One side of a vacuum glove box, 500 mm deep and 500 high outside, closes the ends of the floor, back, roof and front plates; the front turns back by 24° at 220 mm up, and that bend and the one between floor and back have outside radii of 20 mm. From the lower front corner, given as back and up, it holds a welded 220 mm antechamber tube at 250/138 and welded stubs with 9 mm spigots at 220/438, 310/438, 400/438, 63/108, 35/46 and 90/46. It bears 0.1 MPa of outside air at full vacuum without yielding, stays bare inside, is wiped with 70% ethanol but never bleach, and is needed 200 times a year in a box that must stay under 160 kg.

With no ribs to help it, this wall has to carry the air pressure by its thickness. I take it as a clamped square of 484 mm, the clear height inside. At 8 mm it sees 0.308 x 0.1 x 484² / 8² = 113 MPa, against about 210 for 304. At 6 mm it would see 200, with nothing left for weld distortion and the holes. Thicker plate would only add mass.

The laser cuts outline and holes in one go. The outline is the full outside shape of the box, including the two 20 mm corners, so the other plates butt against its inner face and every seam can be reached from outside.

The tube's hole is 220.4 mm, which lets the tube slide through and leaves 0.2 mm all round for the weld. Its lowest point is 27.8 mm above the wall's lower edge, clear of the floor's seam. The six stub holes are 9.2 mm, so the spigots locate themselves for welding.

CAD program (CadQuery, mm):

```python
"""Right wall."""

from math import radians, tan
import cadquery as cq

DEPTH = 500
HEIGHT = 500
KNEE, SLOPE = 220, 24
WALL, BEND_R = 8, 12  # the seams are ground to a vee outside and welded through from both sides
RUN = (HEIGHT - KNEE) * tan(radians(SLOPE))
ANTE_Y = DEPTH / 2
ANTE_Z = 138
TUBE_D = 220
STUB_HOLE = 9.2
TOP_STUBS = [(220 + 90 * k, 438) for k in range(3)]  # gauge, vacuum, gas
BALANCE_STUB = (63, 108)  # one in each side wall
UTILITY_STUBS = [(35, 46), (90, 46)]

wall = (
    cq.Workplane("XY")
    .polyline([(0, 0), (DEPTH, 0), (DEPTH, HEIGHT), (RUN, HEIGHT), (0, KNEE)])
    .close()
    .extrude(WALL)
)
bent = (
    cq.selectors.NearestToPointSelector((0, KNEE, WALL / 2))
    + cq.selectors.NearestToPointSelector((DEPTH, 0, WALL / 2))
)
wall = wall.edges(bent).fillet(BEND_R + WALL)

result = (
    wall.faces(">Z")
    .workplane(origin=(0, 0, 0))
    .pushPoints([BALANCE_STUB] + TOP_STUBS + UTILITY_STUBS)
    .hole(STUB_HOLE)
    .pushPoints([(ANTE_Y, ANTE_Z)])
    .hole(TUBE_D + 0.4)
)
```
